- Closes a toy robot's left shoe on the side facing the other foot.
- Places are given ahead of the drive axle and up from the floor; depths run inwards from the seam.
- Link: an eye with a 3.45 mm bore, at depths 0.3 to 5.7, 9 ahead and 27.3 up. It turns 10° each way and pushes with up to 47 N in any direction.
- Outer half: bosses with pilots for 2.3 × 8 tapping screws, head 4.4 mm, 56.3 ahead and 7 up, and 15.5 behind and 13.5 up.
- Leg: a 4 mm ankle peg that ends at depth 13.2, 31 ahead and 23.3 up.
- Drive case: 3 mm pegs to depth 15, at 23.0 ahead and 16.5 up, and 39.8 ahead and 13.8 up.
- Toe roller, 8 mm in diameter and 8 wide, on a pin 2 × 14: 48.4 ahead, 4 up, both centred on the seam.
- A 22 mm wheel on the axle, 11 up, out to depth 12.5.
- 100,000 a year.

The link decides the most heavily loaded detail. I give this half the pin for it, moulded on: 3.9 mm at the tip and 4.0 at the root, on a thicker post that ends at depth 6.0. The eye's middle lies 3 mm from that root, so 47 N bends it with 141 N·mm, about 22 N/mm², where ABS yields near 42. A pin to suit the link's bore of 3.45 mm would be 3.2 mm at the root and reach about 43 N/mm²: it would start to yield under the full push. The thicker pin doesn't enter that bore, so I ask the link's designer to open it to 4.25 mm. The eye, 6.4 mm across, keeps a wall of just over 1 mm. The pin still has to be proved on the first mouldings. The post's shoulder leaves the eye 0.3 mm of play.

Both screws enter from this side. Their heads sink into wells and seat 1.8 mm from the seam, which leaves 6.2 mm of thread in the outer half. A lip 1 mm high runs along the seam and laps into the other shell, to line the two up.

Ankle socket, case pegs and roller pin get blind seats that all point along the mould's pull. The wheel passes through a window in the sole, whose sides lean by 3° so that the steel shuts cleanly.

CAD program (CadQuery, mm):

```python
"""Shoe inner left. The toe points to -y and the drive axle is at y = 16; the floor is z = 0, and depths run from the seam at x = 0 toward -x."""

import math
import cadquery as cq

WALL = 1.8
SKIN_DRAFT, DRAFT, CORE_DRAFT = 1.5, 1, 0.8  # degrees
SHUT_OFF = 3  # degrees, where a core passes through an opening and shuts on the cavity
CORNER_R, ROOT_R = WALL / 2, 0.5  # inside corners of walls; roots of posts and ribs
LIP, LIP_INSET, LAP_PLAY = 1, 0.95, 0.1  # lapped seams
PAST, FAR = 1.3, 40  # how far rooms run past a seam, and cutters past a skin
SECTIONS = 20  # sections in a loft
FIT = 0.1  # play a side between mouldings
CLEARANCE_HOLE, WELL, WELL_POST = 2.5, 4.8, 7.2
HIP = (-15, 77.5)
ANKLE = (-15, 23)
STRIDE_POSED = 6
END_PLAY, RUNNING = 0.3, 0.25  # of pivots: along them and across them
ANKLE_PEG_D = 4
ANKLE_PEG_X = 13.2
LINK_OFFSET = (22, 4)  # from hip and ankle to the link's pivots
LINK_FOOT = (ANKLE[0] + LINK_OFFSET[0], ANKLE[1] + LINK_OFFSET[1])
LINK_X = (-5.7, -2.7)
LINK_PIN_D = 4  # at its root; the link's bore is to be 4.25
LINK_EYE_D = 6.4
SOLE_Z, SHOE_WIDEST_Z = 1.5, 8
SHOE = tuple((y, 2 * SHOE_WIDEST_Z - top, top, width, fullness) for y, top, width, fullness in (
    (-45.4, 11, 3.5, 2.2), (-45.1, 15, 9.5, 2.3), (-40.5, 21.5, 16.5, 2.4), (-32, 25.4, 20.6, 2.5), (-20, 27.8, 21.2, 2.9), (-5, 28.5, 20.8, 3),
    (12, 27.8, 21, 3), (24, 25, 21.5, 2.9), (32.5, 21, 18, 2.7), (36.2, 15, 11, 2.4), (36.5, 11, 3.5, 2.2)))
WELTS, WELT_Z, WELT_H = ((-50, -41.5), (-37, -22), (-15, 6), (13, 27), (31.5, 40)), 4.8, 0.4
TOWER_Y, TOWER_Z, TOWER_X, TOWER_SLOT = (-8.5, 13), 35.5, 10.5, (1.5, 29.5, 33.5)
SHOE_SCREWS = ((-40.3, 7), (31.5, 13.5))
ANKLE_BOSS_D, ANKLE_BOSS_X = 6.8, 15.7  # closes the socket round the leg's peg
ROLLER_Y, ROLLER_D, ROLLER_W = -32.4, 8, 8
SKID_Y, SKID_Z, SKID_D, SKID_X = (31, 33), 3.6, 5.2, 5  # under the heel, 1 off the floor: it keeps the robot from rearing
MODULE = 0.5
WORM_WHEEL_TEETH = 24
PINION_TEETH = 10
OUTPUT_TEETH = 30
WORM_PITCH_D = 5
WORM_AT = 8
TYRE_D = 22
WHEEL_X = (8.5, 12.5)
AXLE = (16, TYRE_D / 2)
PIN_D = 2
PIN_L = 14
GEAR_DROP, MOTOR_TILT = 6, 9  # degrees: the compound gear lies below the axle, the motor dips to the toe
MESH_CLOSER = 0.08
CASE_PEGS, CASE_PEG_D, CASE_PEG_X = (-4, -21), 3, (11.6, 15)


def blend(a, b, t):
    return tuple(u + (v - u) * t for u, v in zip(a, b))


def evenly(points, count, gap=math.dist):
    """So many points at even steps along a run of points."""
    run = [0]
    for a, b in zip(points, points[1:]):
        run.append(run[-1] + gap(a, b))
    spots, i = [points[0]], 0
    for k in range(1, count - 1):
        s = run[-1] * k / (count - 1)
        while run[i + 1] <= s:
            i += 1
        spots.append(blend(points[i], points[i + 1], (s - run[i]) / (run[i + 1] - run[i])))
    return [*spots, points[-1]]


def faired(rows):
    """Close rows on the fair curves that a table's rows span."""
    for _ in range(6):
        rows = (rows[0], *(blend(a, b, t) for a, b in zip(rows, rows[1:]) for t in (0.25, 0.75)), rows[-1])
    return rows


def sections(rows, inset):
    """A body's sections (station, from, to, depth, fullness), all set in by inset."""
    fine = faired(rows)
    chosen = evenly(fine, SECTIONS, lambda a, b: math.hypot(b[0] - a[0], max(abs(v - u) for u, v in zip(a[1:4], b[1:4]))))
    if not inset:
        return chosen
    first, last_station, pick = rows[0][0], rows[-1][0], min if inset > 0 else max
    moved = []
    for row in chosen:
        station = row[0] + 1.05 * max(inset, 0.9 * inset) * (first + last_station - 2 * row[0]) / (last_station - first)
        near = [(r, math.copysign(math.sqrt(inset**2 - (r[0] - station) ** 2), inset)) for r in fine if abs(r[0] - station) < abs(inset)]
        moved.append((station, -pick(-r[1] - w for r, w in near), pick(r[2] - w for r, w in near), pick(r[3] - w for r, w in near), row[4]))
    return moved


def arch(start, end, depth, fullness, past, lean):
    """Points round half a section. Fullness 2 is an ellipse and 4 nearly square; both flanks lean in by that slope."""
    middle, width = (start + end) / 2, (end - start) / 2
    turns = [(math.cos(k * math.pi / 300), math.sin(k * math.pi / 300) if k % 300 else 0) for k in range(301)]
    rise = [(c, depth * s ** (2 / fullness)) for c, s in turns]
    fine = [(middle + (width - lean * h) * math.copysign(abs(c) ** (2 / fullness), c), h) for c, h in rise]
    return evenly([(end + lean * past, -past), *fine, (start - lean * past, -past)] if past else fine, 15)


def last(inset=0, past=0):
    """The half of the shoe's sculpted body on this side of its seam, set in by inset and run on past the seam. Its flanks and ends lean in by the drafts."""
    middle, reach = (SHOE[0][0] + SHOE[-1][0]) / 2, (SHOE[-1][0] - SHOE[0][0]) / 2
    lean, end_lean = math.tan(math.radians(SKIN_DRAFT)), math.tan(math.radians(DRAFT))
    wires = []
    for station, *shape in sections(SHOE, inset):
        tilt = end_lean * (middle - station) / reach
        points = [cq.Vector(-h, station + tilt * h, a) for a, h in arch(*shape, past, lean)]
        step = (points[1] - points[0]).Length
        ends = [cq.Vector(-up, tilt * up, -lean) * step for up in (1, -1)]
        curve = cq.Edge.makeSpline(points, tangents=ends, parameters=list(range(15)), scale=False)
        wires.append(cq.Wire.assembleEdges([curve, cq.Edge.makeLine(points[-1], points[0])]))
    return cq.Workplane(obj=cq.Solid.makeLoft(wires))


def prism(y0, y1, z0, z1, start, end, radius=0, grow=0, draft=DRAFT):
    """An oblong drawn from one depth to another, narrowing by the draft on its way."""
    less = abs(end - start) * math.tan(math.radians(draft))
    ends = []
    for by in (grow, grow - less):
        outline = cq.Sketch().rect(y1 - y0 + 2 * by, z1 - z0 + 2 * by)
        ends.append(outline.vertices().fillet(radius) if radius else outline)
    return (
        cq.Workplane("YZ", origin=(-start, (y0 + y1) / 2, (z0 + z1) / 2))
        .placeSketch(ends[0], ends[1].moved(cq.Location(cq.Vector(0, 0, start - end))))
        .loft(ruled=True)
    )


def post(at, start, end, diameter, draft=CORE_DRAFT):
    """A round post or core pin of that diameter at its start, narrowing by the draft on its way."""
    base = cq.Plane(origin=(-start, *at), xDir=(0, 0, 1), normal=(start - end, 0, 0))
    length = abs(end - start)
    cone = cq.Solid.makeCone(diameter / 2, diameter / 2 - length * math.tan(math.radians(draft)), length)
    return cq.Workplane(obj=cone.moved(base.location))


def turned(point, about, angle):
    a, b, c, s = point[0] - about[0], point[1] - about[1], math.cos(math.radians(angle)), math.sin(math.radians(angle))
    return about[0] + a * c - b * s, about[1] + a * s + b * c


def polar(about, radius, angle):
    return turned((about[0] + radius, about[1]), about, angle)


def lining(room):
    """A room's sculpted face."""
    return max(room.faces("%BSPLINE").vals(), key=lambda face: face.Area())


LEG_L = HIP[1] - ANKLE[1]
ANKLE_RISE = LEG_L * (1 - math.cos(math.radians(STRIDE_POSED)))
SHOE_ANKLE, SHOE_LINK = ((y, z + ANKLE_RISE) for y, z in (ANKLE, LINK_FOOT))
GEAR_AT = polar(AXLE, MODULE * (PINION_TEETH + OUTPUT_TEETH) / 2 - MESH_CLOSER, 180 + GEAR_DROP)
WORM_DISTANCE = (MODULE * WORM_WHEEL_TEETH + WORM_PITCH_D) / 2
ROLLER_AT = ROLLER_Y, ROLLER_D / 2


def along_motor(along, above=0):
    """y and z of a place so far along the motor's shaft from the can's face, and so far above the shaft."""
    return turned((GEAR_AT[0] + along - WORM_AT, GEAR_AT[1] + WORM_DISTANCE + above), GEAR_AT, MOTOR_TILT)


def below_sole(rise):
    return prism(-2 * FAR, 2 * FAR, -FAR, SOLE_Z + rise, -2, FAR, draft=-DRAFT)


def lip():
    """The lip of the lapped seam, drawn along the pull."""
    seam = last(LIP_INSET).faces(">X").val()
    face = cq.Face.makeFromWires(seam.outerWire()).translate(cq.Vector(-0.3, 0, 0))
    return cq.Workplane(obj=cq.Solid.extrudeLinear(face, cq.Vector(LIP + 0.3, 0, 0)))


def shoe_skin():
    skin = last().union(prism(*TOWER_Y, FAR / 2, TOWER_Z, 0, TOWER_X, 2))
    welt = last(-WELT_H)
    for span in WELTS:
        skin = skin.union(welt.intersect(prism(*span, 0, WELT_Z, -2, FAR)))
    skin = skin.union(post(SHOE_ANKLE, ANKLE_BOSS_X, ANKLE_BOSS_X / 2, ANKLE_BOSS_D, -DRAFT))
    skin = skin.union(lip().cut(below_sole(WALL + LAP_PLAY)))
    # the counterbores by which screws enter
    for at in SHOE_SCREWS:
        skin = skin.cut(post(at, WALL, FAR, WELL, -CORE_DRAFT))
    skin = skin.cut(below_sole(0))
    skin = skin.cut(post(SHOE_ANKLE, ANKLE_PEG_X - END_PLAY, FAR, ANKLE_PEG_D + RUNNING, -0.6))
    skid_l, skid_end_d = SKID_Y[1] - SKID_Y[0], SKID_D - 2 * SKID_X * math.tan(math.radians(DRAFT))
    skid = (
        cq.Workplane("YZ", origin=(0, sum(SKID_Y) / 2, SKID_Z))
        .slot2D(skid_l + SKID_D, SKID_D)
        .workplane(offset=-SKID_X)
        .slot2D(skid_l + skid_end_d, skid_end_d)
        .loft(ruled=True)
    )
    return skin.union(skid)


def shoe_room():
    start, pegs = -(PAST + 0.1), [along_motor(s) for s in CASE_PEGS]
    room = last(WALL, PAST).cut(below_sole(WALL))
    sole_edges = [e for e in lining(room).Edges() if e.Center().x < -(LIP + 2 * LAP_PLAY) and 0 < e.Center().z < WELT_Z]
    room = room.newObject(sole_edges).fillet(CORNER_R)  # along the sole
    room = room.union(prism(TOWER_Y[0] + WALL, TOWER_Y[1] - WALL, FAR / 2 - 1, TOWER_Z + 1, start, TOWER_X - WALL, 0, FIT, SHUT_OFF))
    room = room.union(prism(TOWER_Y[1] - WALL - 1, TOWER_Y[1] + 0.5, *TOWER_SLOT[1:], start - 0.1, TOWER_SLOT[0], 0, FIT, SHUT_OFF))
    windows = ((GEAR_AT[0] - 6.5, AXLE[0] + 9, WHEEL_X[1] + 0.8), (ROLLER_Y - ROLLER_D / 2 - 0.5, ROLLER_Y + ROLLER_D / 2 + 0.5, ROLLER_W / 2 + END_PLAY))
    for a, b, width in windows:
        room = room.union(prism(a, b, SOLE_Z - 1, SOLE_Z + WALL + 1.3, start, width, 0, 0.3, SHUT_OFF))
    seats = [(ROLLER_AT, ROLLER_W / 2 + END_PLAY, PIN_D + 2.4), (SHOE_ANKLE, ANKLE_PEG_X - END_PLAY - 1.4, ANKLE_PEG_D + 3.2), *((at, CASE_PEG_X[0], CASE_PEG_D + 2.8) for at in pegs)]
    seats += [(SHOE_LINK, END_PLAY - LINK_X[0], LINK_EYE_D - 1.4), (SHOE_LINK, 0.1, LINK_PIN_D - 0.1)]
    for at, x, d in seats:
        room = room.cut(post(at, x, FAR, d, -0.6))
    for at in SHOE_SCREWS:
        room = room.cut(post(at, 0, FAR, WELL_POST, -CORE_DRAFT))
    # the edges at which posts, rings and ribs stand on the sculpted face
    roots = [edge for wire in lining(room).innerWires() for edge in wire.Edges()]
    room = room.newObject(roots).fillet(ROOT_R)
    for at in pegs:
        room = room.union(post(at, CASE_PEG_X[0] - 0.2, CASE_PEG_X[1] + 1, CASE_PEG_D + FIT, 0.6))
    pin = cq.Workplane("YZ", origin=(-ROLLER_W / 2, *ROLLER_AT)).circle((PIN_D + FIT / 2) / 2).extrude(-(PIN_L / 2 + FIT - ROLLER_W / 2))
    return room.union(pin)


screw_holes = cq.Workplane("YZ", origin=(0.2, 0, 0)).pushPoints(SHOE_SCREWS).circle(CLEARANCE_HOLE / 2).extrude(-(WALL + 0.4))

result = shoe_skin().cut(shoe_room()).cut(screw_holes)
```
